- A microscope's objective turret screws into the tube by its neck, and the thread can end at any angle. This part holds the neck with the turret facing forward.
- Datum: the flat underside of the tube, 50 mm across, round the thread.
- The neck has an objective thread, 20.32 mm x 0.706 mm pitch. It is fully formed down to 2.1 mm below the datum, then relieved as far as a 27 mm collar at 3.2 mm.
- A leaf spring on the back of the collar reaches up to 2.9 mm below the datum, 13 mm from the axis. It must not be touched.
- Changing objectives twists the neck with up to about 330 N mm round the tube's axis.
- It is set at assembly with a spanner, and must slacken for readjustment.
- Indoor use, in a black-painted area. One per instrument, 300 instruments a year.

A ring nut tightened against the tube locks the neck at any angle, where a shoulder or pin would fix only one.

It is turned from brass, threaded and painted black.

- The thickness is 2.4 mm. That uses all 2.1 mm of full thread, three turns, and leaves 0.5 mm above the leaf spring. The ring can be backed off by 0.5 / 0.706 = 0.7 of a turn, ample to free the neck.
- The outside is 30 mm, so the ring bears on the tube at a mean radius of 12.6 mm. With a friction of 0.15, a clamping force of 330 / (0.15 x 12.6) = 175 N holds the twist on that face alone. A spanner easily gives more.
- Two flats, 27 mm apart, take a thin open spanner.

The model, in build123d:

```python
"""Nose lock ring. z = 0 is its lower face, 2.4 below the underside of the tube."""

from build123d import *

RMS = 20.32
LOCK_RING_D = 30
LOCK_RING_T = 2.4
Z = Vector(0, 0, 1)
CUT = Mode.SUBTRACT


def frame(at, along, x_dir=None):
    return Plane(origin=at, x_dir=x_dir, z_dir=along).location


def block(xs, ys, zs, mode=Mode.ADD):
    with Locations((xs[0], ys[0], zs[0])):
        Box(xs[1] - xs[0], ys[1] - ys[0], zs[1] - zs[0], align=Align.MIN, mode=mode)


def span(width, middle=0):
    return middle - width / 2, middle + width / 2


def rod(d, at, along, length, mode=Mode.ADD):
    with Locations(frame(at, along)):
        Cylinder(d / 2, length, align=(Align.CENTER, Align.CENTER, Align.MIN), mode=mode)


def hole(d, at, along, depth):
    rod(d, at, along, depth, CUT)


def make_ring(outside, inside, thickness):
    with BuildPart() as ring:
        rod(outside, (0, 0, 0), Z, thickness)
        hole(inside, (0, 0, 0), Z, thickness)
    return ring.part


with BuildPart() as ring:
    add(make_ring(LOCK_RING_D, RMS, LOCK_RING_T))
    block(span(27), span(LOCK_RING_D + 1), (0, LOCK_RING_T), Mode.INTERSECT)  # spanner flats

result = ring.part
```
